A toy gamepad has a trigger on each side of its nose, pressed by a child's forefinger. Origin on the shell's outer face: x along the trigger from its middle, y up from the shell's seam, z outward.

- Opening: x ±8.2, y from −5.7 to 0, in a 1.7 mm wall. The trigger goes in from behind and must not come out of the front.
- Switch: a 2.4 mm square head, centred at x = 0, y = −2.75, with its end at z = −1.0. It clicks after 0.25 mm at 1.6 N.
- Two ribs of the shell, 1.4 mm thick, at x = ±7.3, reach up to y = −1.8. Their faces are at z = −4.3.
- A child may squeeze with 70 N, which must end on the ribs.
- Grey, indoor use, 200,000 a year.

The switch already springs back, so the trigger needs no pivot or spring of its own. A square socket, 2.5 mm wide, slides on the switch's head, and a rubber pad cemented between the head and the socket's floor holds it there. The body is 15.8 mm long and 5.1 mm high, which leaves 0.3 mm all round: it can follow the switch without rubbing.

A flange at the back is 18.2 mm long, wider than the opening, and keeps the trigger in. The back face lies at z = −3.6. The ribs are 0.7 mm behind it, but the switch is solid just after its click at 0.25 mm. Fixed tight on the head, a trigger squeezed in the middle would stop about 0.45 mm short of the ribs, and the switch would take all 70 N. The pad is there to give way over that distance. If all 70 N falls on one end, the contact there sees 70 N / 3.5 mm² = 20 MPa, which ABS carries. The switch is pressed before the ribs are reached, so a squeeze test must include it.

The pad, of 70 Shore A, is 2 mm across and 2.2 mm thick, and reaches from the head's end to the socket's floor at z = 1.2. At about 9 N/mm it gives 0.2 mm at the click and 0.45 mm at the ribs, so the switch sees about 4 N and the ribs take the rest. The back between the two pockets is set 0.5 mm forward, or it would meet the switch's round collar 0.05 mm before the ribs.

Only the pad's two ends get cement, and a thick one: in the 0.05 mm beside the head it would lock the socket, and put the 70 N back on the switch. The head is acetal, which cement hardly grips, so its end is wiped with a primer first. If the cement lets go, the flange still keeps the trigger in, but it rattles. The socket has no draft, so that it slides true, and its core is polished lengthwise.

The front stands 2.6 mm proud with edges rounded to 0.9 mm for a small finger. Two pockets leave a 1.4 mm front wall, against sink marks. The mould parts at the flange, and its gate is hidden there too.

The model, in CadQuery:

```python
"""Trigger. It slides on the square head of its switch, over a rubber pad, and a flange behind the wall keeps it from coming off."""

import cadquery as cq

THIN = 1.4  # small shells and ribs
DRAFT = 1
POST_DRAFT = 0.65  # bosses, wells and ribs
TACT_W = 6
TACT_H = 7.3
TACT_HEAD = 2.4
TRIGGER = (7.9, -5.4, -0.3, 2.6)
TRIGGER_BACK = -3.6
TRIGGER_BASE = -8.3
TRIGGER_RUBBER = 2.2  # thickness of the pad between the switch's head and the socket's floor
PAD_BOARD_Z = 0.25

(half, low, high, proud), back, head = TRIGGER, TRIGGER_BACK, TRIGGER_BASE + TACT_H
mid, square = PAD_BOARD_Z - TACT_W / 2, TACT_HEAD / 2 + 0.05
width, height = 2 * half, high - low
base = cq.Workplane("XY", origin=(0, (low + high) / 2, back))

outline = cq.Sketch().rect(width, height).vertices().fillet(1.2)
trigger = (
    base.placeSketch(outline)
    .extrude(proud - back, taper=POST_DRAFT)
    .faces(">Z")
    .edges()
    .fillet(0.9)
)

flange = base.rect(width + 2.4, height - 2).extrude(1).edges("|Z").fillet(0.5)
trigger = trigger.union(flange)

# A drafted pocket on each side of the socket
inner, outer = 2.3, half - 1.1
pocket = (
    cq.Sketch()
    .push([(-(inner + outer) / 2, 0), ((inner + outer) / 2, 0)])
    .rect(outer - inner, height - 2.2)
    .reset()
    .vertices()
    .fillet(0.5)
)
trigger = trigger.cut(base.placeSketch(pocket).extrude(proud - THIN - back, taper=DRAFT))

# The socket for head and pad, and room for the switch's round collar
socket = (
    cq.Workplane("XY", origin=(0, mid, back))
    .rect(2 * square, 2 * square)
    .extrude(head + TRIGGER_RUBBER - back)
)
collar = base.rect(6, height + 2).extrude(0.5)
trigger = trigger.cut(socket).cut(collar)

result = trigger
```
